- Front cover of a pool-wall swimming unit. A lamp behind its middle must light the pool through it, and a fifth of the suction, 15 m³/h, enters round its edge.
- Datum: unit axis, z = 0 at wall face, y up; mm.
- Stands on a plate at z = −56 with four holes for 6 mm screws at radius 138: 90°, −10°, 190°, 270°.
- Surrounding sleeve: radius 150.5.
- Nozzles pivot at (±85, 0, −54), necks of radius 23.75, swinging 30° every way; their retainers, 81 across above z = −52, reach z = −43.5.
- Flow knob: underside z = −8 at (0, 97.5), shaft 12.
- Air knob: underside z = 7 at (0, −90), stem 12. A rib under it, out to radius 24.5, points to 180° when shut and must be stopped after 300° anticlockwise.
- Buttons at (±66, −76): 32 bodies with 43.4 bezels, put in through the cover with bayonet lugs 37 across; rubber ring seated at z = −26.4.
- Openings 8 wide at most, 0.5 m/s at most.
- 500 N kick. 2,000 yearly.

The lamp needs a translucent plastic and the kick a tough one, so the cover is moulded in polycarbonate, 3 mm thick. A shallow dome of 210 radius is stiffer than a flat disc.

Round each nozzle the dome opens in a funnel that widens at 30°, so the neck can swing fully. Raised pedestals carry the surface up under both knobs, and recesses take the button bezels. A curved post on the air knob's pedestal meets the knob's rib and stops it open.

Water enters between the dome's edge at radius 127 and the rim at 146. Eighty-four radial bars bridge that ring and leave slots under 8 mm. About 10,000 mm² stays open, so 15 m³/h enters at roughly 0.4 m/s.

Four screw wells reach down to the plate at z = −56 and hand a kick straight to it. All the wells, funnels and bars draw along one axis, so the mould needs no slides.

The part in CadQuery (millimetres):

```python
"""Light cover."""

import cadquery as cq
from math import cos, radians, sin, tan

DRAFT = 0.6
SLOPE = tan(radians(DRAFT))
WALL = 4
CLEAR = 6.6
PORT_Y = 97.5
NOZZLE_X = 85
LUG_R = 26
LUG_SPAN = 30
CARRIER_TOP = -56
BALL_R = 35
BALL_Z = -54
NOZZLE_NECK = 23.75
SWIVEL = 30
RETAINER_TOP = BALL_Z + 10.5
AIR_Y = -90
AIR_STEM = 12
AIR_TURN = 300
FLOW_KNOB_Z, AIR_KNOB_Z = -8, 7
BUTTON_X = 66
BUTTON_Y = -76
BUTTON_SEAT = -26.4
BUTTON_D = 32
COVER_R, COVER_RIM, COVER_WALL, DOME_R, DOME_TOP, DOME_FLAT, DOME_EDGE, COVER_SLOTS = 149, -21, 3, 210, -3, 10, 127, 84
COVER_SCREW_R, COVER_SCREWS = 138, [90, -10, 190, 270]


def polar(r, angle, y=0):
    return r * cos(radians(angle)), y + r * sin(radians(angle))


COVER_SPOTS = [polar(COVER_SCREW_R, angle) for angle in COVER_SCREWS]
NOZZLE_SPOTS = [(-NOZZLE_X, 0), (NOZZLE_X, 0)]
BUTTON_SPOTS = [(-BUTTON_X, BUTTON_Y), (BUTTON_X, BUTTON_Y)]


def turned(*corners):
    """A solid about Z from the corners (r, z) of its section; a third number rounds that corner."""
    section = cq.Sketch().polygon([corner[:2] for corner in (*corners, corners[0])])
    for r, z, radius in (corner for corner in corners if len(corner) == 3):
        section = section.vertices(cq.NearestToPointSelector((r, z, 0))).fillet(radius).reset()
    return cq.Workplane("XZ").placeSketch(section).revolve(360, (0, 0, 0), (0, 1, 0))


def peg(d, z0, z1):
    """A drafted boss or core pin, d across at z0 and narrowing toward z1."""
    return turned((0, z0), (d / 2, z0), (d / 2 - abs(z1 - z0) * SLOPE, z1), (0, z1))


def flare(d, z0, z1):
    """The same, d across at its narrow end z0."""
    return peg(d + 2 * abs(z1 - z0) * SLOPE, z1, z0)


def rib(r0, r1, thick, z0, z1):
    """A drafted rib along X, of this thickness at its root z0."""
    tip = thick / 2 - abs(z1 - z0) * SLOPE
    return (
        cq.Workplane("YZ", origin=(r0, 0, 0))
        .polyline([(-thick / 2, z0), (thick / 2, z0), (tip, z1), (-tip, z1)])
        .close()
        .extrude(r1 - r0)
    )


def lug(root, height, start, sweep, r=LUG_R):
    """A curved, drafted rib about Z."""
    tip = 1.6 - abs(height) * SLOPE
    return (
        cq.Workplane("XZ")
        .polyline([(r - 1.7, root), (r + 1.7, root), (r + tip, root + height), (r - tip, root + height)])
        .close()
        .revolve(sweep, (0, 0, 0), (0, 1, 0))
        .rotate((0, 0, 0), (0, 0, 1), start)
    )


def at(spots, body):
    """A copy of the body at each of the spots."""
    return cq.Workplane("XY").pushPoints(spots).eachpoint(lambda loc: body.val().moved(loc))


def funnel_r(z):
    """The room that a nozzle's neck sweeps."""
    return NOZZLE_NECK / cos(radians(SWIVEL)) + (z - BALL_Z) * tan(radians(SWIVEL)) + 0.5


def cover_form(wall):
    """The cover's dome with its pedestals and funnels: the show side, or the room behind it."""
    throat, back = RETAINER_TOP + (0.5 if wall else 0), CARRIER_TOP + 8
    dome = turned(
        (0, -300),
        (DOME_FLAT + DOME_R - wall, -300),
        (DOME_FLAT + DOME_R - wall, DOME_TOP - wall, DOME_R - wall),
        (0, DOME_TOP - wall),
    ).rotate((0, 0, 0), (0, 0, 1), 60)
    funnel = turned((0, throat), (funnel_r(throat) + wall, throat), (funnel_r(0) + wall, 0), (0, 0))
    air = turned((0, back), (35 - wall, back), (31 - wall, AIR_KNOB_Z - 1 - wall, 1), (0, AIR_KNOB_Z - 1 - wall))
    form = dome.cut(at(NOZZLE_SPOTS, funnel)).union(at([(0, AIR_Y)], air))
    if not wall:
        form = form.edges().filter(lambda e: e.geomType() == "BSPLINE").fillet(4)
    edge = turned((0, back), (DOME_EDGE - wall, back), (DOME_EDGE - wall - 1, AIR_KNOB_Z), (0, AIR_KNOB_Z))
    port = turned((0, back), (28.5 - wall, back), (27 - wall, FLOW_KNOB_Z - 1 - wall, 1), (0, FLOW_KNOB_Z - 1 - wall))
    return (
        form.intersect(edge)
        .union(at([(0, PORT_Y)], port))
        .union(at(BUTTON_SPOTS, peg(51 - 2 * wall, back, BUTTON_SEAT + 2 - 2 * wall)))
        .cut(at(BUTTON_SPOTS, flare(45.6 + 2 * wall, BUTTON_SEAT - wall, 0)))
    )


back, inner = CARRIER_TOP + 8, COVER_R - COVER_WALL
bar = rib(DOME_EDGE - 2, inner + 1, 3.6, back, COVER_RIM).intersect(
    turned((DOME_EDGE - 2, back), (inner + 1, back), (inner + 1, -33), (inner - 4, -33), (DOME_EDGE - 2, -39.5))
)  # it ends under the dome's edge

bars = (
    cq.Workplane("XY")
    .polarArray(0, 180 / COVER_SLOTS, 360, COVER_SLOTS)
    .eachpoint(lambda loc: bar.val().moved(loc))
)
cover = (
    cover_form(0)
    .union(bars)
    .cut(cover_form(COVER_WALL))
    .union(turned((COVER_R, back), (COVER_R - 0.3, COVER_RIM - 0.8), (COVER_R - 1, COVER_RIM), (inner + 0.3, COVER_RIM), (inner, back)))
    # screw wells that stand on the carrier
    .union(at(COVER_SPOTS, flare(17, CARRIER_TOP, back)))
    .union(at(COVER_SPOTS, flare(19, back, back + 3)))
    .cut(at(COVER_SPOTS, flare(12.4, CARRIER_TOP + WALL, COVER_RIM)))
    .cut(at(COVER_SPOTS, flare(CLEAR, CARRIER_TOP, CARRIER_TOP + WALL)))
    # clears the retainers
    .cut(at(NOZZLE_SPOTS, peg(2 * BALL_R + 12, back, back + 3)))
    .cut(at([(0, PORT_Y)], flare(14, FLOW_KNOB_Z - 5, FLOW_KNOB_Z)))
    .cut(at([(0, AIR_Y)], flare(AIR_STEM + 2, AIR_KNOB_Z - 5, AIR_KNOB_Z)))
    # stops the air knob when it is open
    .union(at([(0, AIR_Y)], lug(AIR_KNOB_Z - 1, 8, AIR_TURN - 175, LUG_SPAN, 19)))
    .cut(at(BUTTON_SPOTS, flare(BUTTON_D + 6.4, BUTTON_SEAT - 4, BUTTON_SEAT)))
)

result = cover
```
